Inside a robot's foot two cable harnesses lie in a flat spiral, one on the other, and open and close as the waist turns ±165°. Something has to keep them from wandering into the connector compartment beside them. That is this wall.

It stands on a round tray floor; take the floor's upper face and the waist's axis as datum. The two harnesses in their greased sleeve are 17 mm wide and 34 high together. Fully open, their middle runs at a radius of 150 mm. The surrounding casting has a radius of 167.5 mm. Fixed leads from the connectors must cross over the wall, under a ceiling at 85 mm, and need 25 mm there. The tray is fitted from below with the harnesses already in it. Nothing may chafe the sleeve. 150 a year.

Fully open, the sleeve reaches 150 + 8.5 = 158.5 mm. The casting begins at 167.5. A ring of 165 inside radius and 1.5 mm thickness leaves the harness 6.5 mm to spare and slides into the casting with 1 mm all round.

Its height is 55 mm. That stands 21 above the stacked harnesses, so a turn that lifts while opening does not climb out, and it leaves 30 mm under the ceiling for the fixed leads.

The ring is a strip of DC01 about 1,041 mm long, laser-cut, rolled and welded at one seam. A spun or drawn cup would need a tool that 150 a year do not justify. DC01 rolls evenly and can be welded to a steel floor. The inside is plain, with no holes or folds for the sleeve to catch on; the seam is dressed smooth before zinc plating. Left square, the laser-cut upper rim could cut the leads that cross it or the sleeve as the tray is loaded, so both its edges are rounded to 0.5 mm and dressed smooth before plating too.

The model, in CadQuery:

```python
"""Harness tray wall."""

import cadquery as cq

TRAY_R = 165
TRAY_H = 55
TRAY_T = 1.5
TRAY_RIM_R = 0.5  # rounds both edges of the upper rim, which leads cross

result = (
    cq.Workplane("XY")
    .circle(TRAY_R + TRAY_T)
    .circle(TRAY_R)
    .extrude(TRAY_H)
    .faces(">Z")
    .edges()
    .fillet(TRAY_RIM_R)
)
```
